Each inner door of our freezer needs something for a gloved finger to pull, and something for a magnet to hold. One piece should do both. Two per freezer, 3,000 a year.

Datum: the front face of the door at its free edge. The door is a 20 mm thick folded pan of 1 mm stainless steel. Its edge is flat and can take two 3.2 mm blind rivets.

The chamber wall is 15 mm beyond the free edge. A magnet catch on that wall stands 13 mm out from it and is 24 mm high. Its face looks forward and lies 21.5 mm behind the datum. It holds with about 30 N and is also the door's stop.

When the outer door shuts, its inner sheet comes to 27 mm in front of the datum.

The hand pulls with up to 40 N, about 25 mm in from the edge. Temperature goes down to −86 °C, with frost, water and 70% ethanol.

The magnet settles the material: the piece must be ferritic, so it is 430 stainless, which also stands frost and ethanol. One 1.5 mm strip, 60 mm wide, is laser-cut, folded twice and riveted to the door's edge.

The rear leg turns outwards, just behind the level of the door's back, and its rear face meets the magnet at 21.5 mm. It reaches 11.5 mm beyond the edge. That covers 9.5 mm of the magnet and stays 3.5 mm off the wall.

In front, the grip's outer face stands 25 mm out, 2 mm short of the closed outer door. Behind it are 23.5 mm for a gloved finger. The grip runs 46 mm back over the door, and its free corners are rounded to 5 mm.

A 40 N pull at 25 mm bends the strip with 40 × 25/22.5 ≈ 44 MPa, well inside what 430 carries. Two 3.3 mm holes, 36 mm apart, take the rivets at the middle of the door's edge.

The part in FreeCAD (millimetres):

```python
"""Pull. A hook for a gloved finger in front; behind, the magnet's strike, which has to be ferritic."""

import FreeCAD as App
import Part
from FreeCAD import Vector

INNER_T = 20
PULL_T = 1.5
PULL_H = 60
PULL_OUT = 25
PULL_GRIP = 46
PULL_RIVET = 18
X, Y, BOTH = Vector(1, 0, 0), Vector(0, 1, 0), (-1, 1)


def pierce(shape, d, places, reach=4):
    """Holes along x, centred on the places."""
    return shape.cut([Part.makeCylinder(d / 2, 2 * reach, p - X * reach, X) for p in places])


def bent(points, t, y0, y1):
    """Sheet bent to a section in x, z: the points follow one face, the metal lies to their left."""
    p = [Vector(x, y0, z) for x, z in points]
    n = [(b - a).cross(Y).normalize() for a, b in zip(p, p[1:])]
    q = [c + (a + b) * (t / (1 + a.dot(b))) for c, a, b in zip(p, n[:1] + n, n + n[-1:])]
    sheet = Part.Face(Part.makePolygon(p + q[::-1] + p[:1])).extrude(Y * (y1 - y0))
    for k in range(1, len(p) - 1):
        outside, inside = (p[k], q[k]) if n[k - 1].cross(n[k]).y < 0 else (q[k], p[k])
        for corner, r in ((inside, t), (outside, 2 * t)):
            middle = corner + Y * ((y1 - y0) / 2)
            edge = min(sheet.Edges, key=lambda e: e.CenterOfMass.distanceToPoint(middle))
            sheet = sheet.makeFillet(r, [edge])
    return sheet


pull = bent([(11.5, INNER_T + PULL_T), (0, INNER_T + PULL_T), (0, PULL_T - PULL_OUT), (-PULL_GRIP, PULL_T - PULL_OUT)], PULL_T, -PULL_H / 2, PULL_H / 2)
# the two corners at the end of the grip
corners = [e for e in pull.Edges if abs(e.CenterOfMass.x + PULL_GRIP) < 0.01 and e.Length < 2 * PULL_T]
pull = pull.makeFillet(5, corners)
pull = pierce(pull, 3.3, [Vector(0, s * PULL_RIVET, INNER_T / 2) for s in BOTH])

result = pull
Part.show(result)
```
